The door opening of an electrical cabinet has sealing lips down both sides, and needs matching ones along the floor and the roof.

Use the inner face of the floor or roof plate as datum for height, and the plane of the side jambs for depth. The side lips leave 406 mm clear between them. The closed door's inner skin is 28 mm ahead of the jamb plane and carries a foam gasket, 14 wide and 9 thick, whose centreline runs 23 mm from the datum plate. The edge must squeeze the foam by a quarter to a third and keep out factory dust and oil mist. The cabinet is welded from 2 and 3 mm steel sheet. Each cabinet takes two, so plan for 240 a year.

A bent angle does this with one fold. Its upright leg stands on the floor plate in the plane of the jambs, and its lip points forward at the door.

The lip projects 21.5 mm from the jamb plane, which leaves 6.5 mm to the door skin. The 9 mm foam is squeezed by 2.5 mm, or 28%. The lip's 2 mm edge is centred 23 mm from the floor, on the middle of the gasket, so it can wander several millimetres either way and still seal.

The length is 406 mm, to butt between the side lips and carry the sealing line round the corners without a gap. Behind the lips, the side bends curve away at 4 mm radius and leave a slot at each end of the upright leg, 0.5 mm wide at its front face and 4 mm at its back. Dust could pass the gasket there, so both ends are welded over the leg's full height, and its foot all along the plate. Steel DC01 of 2 mm matches the walls and welds to them easily. The piece is laser-cut and bent, with no holes; the cabinet is powder-coated after welding. The same piece turned over serves the roof.

CAD program (CadQuery, mm):

```python
"""Box sill, as it stands on the floor. The origin is the middle of the cabinet: x runs to the back, y up and z across the door.
The floor plate's inner face is at y = -507, and the plane of the jambs at x = -245."""

import cadquery as cq

SHEET = 2
BOX_W = 460
BOX_D = 550
BOX_H = 1020
LID = 3
DOOR_DEPTH = 30
RETURN = 25
LIP = 21.5
JAMB = DOOR_DEPTH - BOX_D / 2
SILL = [(JAMB - LIP, RETURN - BOX_H / 2), (JAMB, RETURN - BOX_H / 2), (JAMB, LID - BOX_H / 2)]

# The other face of the folded sheet, one thickness up and back
outer = [
    (JAMB + SHEET, LID - BOX_H / 2),
    (JAMB + SHEET, RETURN - BOX_H / 2 + SHEET),
    (JAMB - LIP, RETURN - BOX_H / 2 + SHEET),
]

# The inside radius of the bend is one thickness
result = (
    cq.Workplane("XY")
    .polyline(SILL + outer)
    .close()
    .extrude(BOX_W / 2 - RETURN - SHEET, both=True)
    .edges(cq.selectors.NearestToPointSelector((*SILL[1], 0)))
    .fillet(SHEET)
    .edges(cq.selectors.NearestToPointSelector((*outer[1], 0)))
    .fillet(2 * SHEET)
)
```
